We need 2,000 short axles a year for the front wheels of a model car. Each fixes into a steering block and carries a free-running wheel.

Take the block's outer face as zero. The block offers an M2 thread, 6.6 mm through, opened to 2.2 mm for the first 1.5 mm. The wheel has two ball bearings, 3 × 6 × 2 mm, with inner rings 4 mm across. Together with the hub between them they span 6.5 mm, starting 1.7 mm from the face. The kit's wheel nuts are M2 with a nylon insert, 2.8 mm high.

An owner will overtighten that nut, and the wheel must still spin with about 0.1 mm of end play. The tyre's middle is 5.7 mm out. It can push up with 2 N, and sideways with 2 N at the carpet, 11.5 mm below the axle.

Overtightening decides the shape. The 2.98 mm journal runs through both bearings and is 6.6 mm long, 0.1 mm more than their span. The nut locks against the journal's end and cannot squeeze the bearings.

Inboard, a 4 mm shoulder ends at 1.7 mm and touches only the inner ring. Behind it a hexagon, 5.5 mm across flats and 1.3 mm thick, takes the spanner and seats on the block.

The stud is 5.5 mm long with its first 1.5 mm plain, to suit the opened hole. At the outer end a 1.5 mm relief, 0.9 mm wide, separates journal and M2 thread, and the tip stands 0.5 mm past the nut.

Free-cutting brass turns cleanly from hexagon bar and is strong enough. The stud's first thread sees 2 × 7.2 + 2 × 11.5 = 37 N mm, about 110 MPa, ignoring the hexagon's support.

CAD program (OpenSCAD, mm):

```openscad
// Stub axle.

$fn = 96;

M2 = 2;
TIP_CHAMFER = 0.25;
WHEELBASE = 112;
HALF_WIDTH = 42.5;
FRONT_W = 11;
RIM_BOSS_AT = 1.5;
RIM_BOSS_L = 6.5;
FRONT_IN = HALF_WIDTH - FRONT_W;
TRAIL = 4;
KINGPIN = [WHEELBASE + TRAIL, 28];
BLOCK_R = 3.3;
STUB_AF = 5.5;
STUB_HEX = 1.3;
STUB_STUD = 5.5;
STUB_NOSE = 3.3;
STUB_SHOULDER_D = 4;
STUB_D = 2.98;
RELIEF_D = 1.5;
RELIEF_W = 0.9;
WHEEL_PLAY = 0.1;
STUB_Y = KINGPIN[1] + BLOCK_R;
STUB_SEAT = FRONT_IN + RIM_BOSS_AT - STUB_Y;
STUB_END = STUB_SEAT + RIM_BOSS_L + WHEEL_PLAY;

// A hexagon on the z axis.
module hexagon(across, start, end) {
    translate([0, 0, start])
        cylinder(d = across / cos(30), h = end - start, $fn = 6);
}

// The round steps, from the stud's tip to the nose.
module shaft() {
    tip = STUB_END + STUB_NOSE;
    rotate_extrude()
        polygon([
            [0, -STUB_STUD],
            [M2 / 2 - TIP_CHAMFER, -STUB_STUD],
            [M2 / 2, -STUB_STUD + TIP_CHAMFER],
            // the shoulder starts inside the hexagon
            [M2 / 2, STUB_HEX / 2],
            [STUB_SHOULDER_D / 2, STUB_HEX / 2],
            [STUB_SHOULDER_D / 2, STUB_SEAT],
            [STUB_D / 2, STUB_SEAT],
            [STUB_D / 2, STUB_END],
            [RELIEF_D / 2, STUB_END],
            [RELIEF_D / 2, STUB_END + RELIEF_W],
            [M2 / 2, STUB_END + RELIEF_W],
            [M2 / 2, tip - TIP_CHAMFER],
            [M2 / 2 - TIP_CHAMFER, tip],
            [0, tip]
        ]);
}

union() {
    hexagon(STUB_AF, 0, STUB_HEX);
    shaft();
}
```
